- Locks the sliding hitch post of a trailer dolly at the chosen height. The user draws it out by hand, often with gloves on, and pushes it back.
- It crosses two nested square tubes: the outer 57 mm wide with a 2.5 mm wall, the inner 50 mm wide with a 3 mm wall. Both have 17 mm holes.
- A bought R-clip of 4 mm wire, for pins of 16 to 20 mm, secures it on the far side.
- Load from inner to outer tube: 3.56 kN, and 1.5 times that without yielding.
- It must not slip through the holes.
- Wet storage for months, after which it must still draw out.
- One per dolly, 4,000 a year.

One bent rod can be pin, stop and handle together. The holes and the clip both point to 16 mm. In double shear the proof load gives only 5,340 / (2 × 201) = 13 MPa, so S235 is ample and bends easily.

The straight part is 82 mm long. On the handle's side the bend begins 0.5 mm outside the tube and can't pass through the holes. On the other side the pin stands out 24.5 mm, with a 4.5 mm clip hole 7.5 mm from the tube's face, so the wire goes in without scraping.

The handle bends away by 60° on a 26 mm radius and ends in a 26 mm straight leg, which gives gloved fingers a hook. That radius is over one and a half diameters, gentle enough for cold bending. Both ends have a 1.5 mm chamfer, which helps the tip find the second tube. The rod is cut, bent, cross-drilled, tumbled and zinc-plated.

The part in CadQuery (millimetres):

```python
"""Height pin."""

import math

import cadquery as cq

HEIGHT_PIN = dict(d=16, tip=53, straight=82, radius=26, angle=60, leg=26, hole=4.5, hole_turn=90)
PIN_CHAMFER = 1.5
CLIP_X = 36


def make_pin(d, tip, straight, radius, angle, leg, hole, hole_turn):
    """Along x, with its tip at -x and its handle bent toward -y."""
    turn = math.radians(angle)
    path = (
        cq.Workplane("XY")
        .moveTo(-tip, 0)
        .lineTo(straight - tip, 0)
        .tangentArcPoint((radius * math.sin(turn), -radius * (1 - math.cos(turn))))
        .line(leg * math.cos(turn), -leg * math.sin(turn))
    )
    pin = (
        cq.Workplane("YZ", origin=(-tip, 0, 0))
        .circle(d / 2)
        .sweep(path)
        .faces("%PLANE")
        .edges()
        .chamfer(PIN_CHAMFER)
    )
    clip_hole = (
        cq.Workplane("XY")
        .circle(hole / 2)
        .extrude(d, both=True)
        .rotate((0, 0, 0), (1, 0, 0), 90 - hole_turn)
        .translate((-CLIP_X, 0, 0))
    )
    return pin.cut(clip_hole)


result = make_pin(**HEIGHT_PIN)
```
